- Drives a rack pinion from a worm gearbox with a hollow output, on a gantry's horizontal axis. Twelve a year.
- Positions are from the gearbox's mounting face, positive toward the pinion.
- Gearbox hub: 25 mm bore from −89.5 to 2.5 mm, keyway for an 8 × 7 mm key. An end washer draws the shaft in with an M10 screw.
- Bearing 6005: 25 mm bore, from 42 to 54 mm. Its inner ring is a press fit.
- A loose spacer fills 54 to 87 mm.
- Pinion: 25 mm bore from 87 to 114.5 mm, the same key width. An end washer holds it with an M6 screw.
- Peak tooth forces at 109.5 mm, on a radius of 29.7 mm: 2,000 N tangential, 770 N radial, 710 N axial.
- Indoors, up to 300 rpm.

Bending is worst at the bearing, 61.5 mm from the tooth force. The tangential force gives 123 N m there; the radial and axial forces together give up to 68 N m. That makes 141 N m, or 92 N/mm² in a 25 mm shaft. C45 bar carries this and suits the keys.

I turn it from bar, 202.5 mm long. A 31 mm collar runs from the gearbox hub to the bearing and locates both. The bearing seat is 25.012 mm for a press fit. The rest is 24.97 mm, so hub, spacer and pinion slide on.

Both ends stop short of the parts they hold, by 1 mm in the hub and 0.5 mm in the pinion. So the washers clamp those parts and not the shaft.

The keyseats are 50 and 20 mm long. At the peak 59 N m the short key presses on the pinion with 4,750 / (12 × 3) = 132 N/mm², which I accept for brief stops only.

The model, in FreeCAD:

```python
"""X shaft."""

import FreeCAD as App
import Part
from FreeCAD import Vector

PITCH = {3: 0.5, 4: 0.7, 5: 0.8, 6: 1, 8: 1.25, 10: 1.5, 12: 1.75}
CORE = {4: 3.3, 5: 4.2, 6: 5, 8: 6.8, 10: 8.5, 12: 10.2}
RUN_OUT = 4  # pitches of core hole under a blind thread
LEAD_IN = 0.5
GEARBOX_HALF = 43.5
HUB_HALF = 46
BEARING_W = 12
BEARING_Z = 42
SHAFT_D, SHAFT_PLAY, SEAT_GRIP, COLLAR_D = 25, 0.03, 0.012, 31  # the bearing's seat is ground to m5
KEY_W = 8
KEY_H = 7
KEY_FLOOR = 8.5
WHEEL_KEY_L, PINION_KEY_L, PINION_KEY_AT = 50, 20, 13
PINION_W = 25
PINION_HUB = 9
PINION_RECESS = 6.5
PINION_L = PINION_HUB + PINION_W
SPACER_L = {"X": 33, "Z": 6}  # by axis; this shaft takes X
PINION_Z = {axis: BEARING_Z + BEARING_W + length for axis, length in SPACER_L.items()}
SHAFT_START, COLLAR_Z = -GEARBOX_HALF - HUB_HALF + 1, HUB_HALF - GEARBOX_HALF
SHAFT_END = {axis: z + PINION_L - PINION_RECESS - 0.5 for axis, z in PINION_Z.items()}
SHAFT_THREADS = {10: 22, 6: 16}


def drilled(d, depth, origin, direction):
    return Part.makeCylinder(d / 2, depth, origin, direction)


def tapped(d, depth, origin, direction):
    """A blind thread with its core hole."""
    thread = drilled(d, depth, origin, direction)
    core = drilled(CORE[d], depth + RUN_OUT * PITCH[d], origin, direction)
    return thread.fuse(core)


def turned(profile):
    """A solid of revolution about z, from (radius, z) corners."""
    points = [Vector(r, 0, z) for r, z in profile]
    face = Part.Face(Part.makePolygon(points + points[:1]))
    return face.revolve(Vector(0, 0, 0), Vector(0, 0, 1), 360)


def shaft_profile(axis):
    """(radius, z) from the gearbox's end to the pinion's."""
    r, seat, collar = (SHAFT_D - SHAFT_PLAY) / 2, (SHAFT_D + SEAT_GRIP) / 2, COLLAR_D / 2
    end, seat_end = SHAFT_END[axis], BEARING_Z + BEARING_W - 0.5
    return [(r - LEAD_IN, SHAFT_START), (r, SHAFT_START + LEAD_IN), (r, COLLAR_Z), (collar, COLLAR_Z), (collar, BEARING_Z), (seat, BEARING_Z),
            (seat, seat_end), (r, seat_end + 0.5), (r, end - LEAD_IN), (r - LEAD_IN, end)]


def keyseats(axis):
    return [(-GEARBOX_HALF, WHEEL_KEY_L), (PINION_Z[axis] + PINION_KEY_AT, PINION_KEY_L)]


def keyseat(z, length):
    """A round-ended slot along z, centred on z, from the key's floor outwards."""
    r = KEY_W / 2
    low, high = z - length / 2, z + length / 2
    a = Vector(KEY_FLOOR, -r, low + r)
    b = Vector(KEY_FLOOR, r, low + r)
    c = Vector(KEY_FLOOR, r, high - r)
    d = Vector(KEY_FLOOR, -r, high - r)
    outline = Part.Wire([
        Part.Arc(a, Vector(KEY_FLOOR, 0, low), b).toShape(),
        Part.LineSegment(b, c).toShape(),
        Part.Arc(c, Vector(KEY_FLOOR, 0, high), d).toShape(),
        Part.LineSegment(d, a).toShape(),
    ])
    return Part.Face(outline).extrude(Vector(KEY_H, 0, 0))


def pinion_shaft(axis):
    shaft = turned([(0, SHAFT_START), *shaft_profile(axis), (0, SHAFT_END[axis])])
    for z, length in keyseats(axis):
        shaft = shaft.cut(keyseat(z, length))
    shaft = shaft.cut(tapped(10, SHAFT_THREADS[10], Vector(0, 0, SHAFT_START), Vector(0, 0, 1)))
    shaft = shaft.cut(tapped(6, SHAFT_THREADS[6], Vector(0, 0, SHAFT_END[axis]), Vector(0, 0, -1)))
    return shaft.removeSplitter()


result = pinion_shaft("X")
Part.show(result)
```
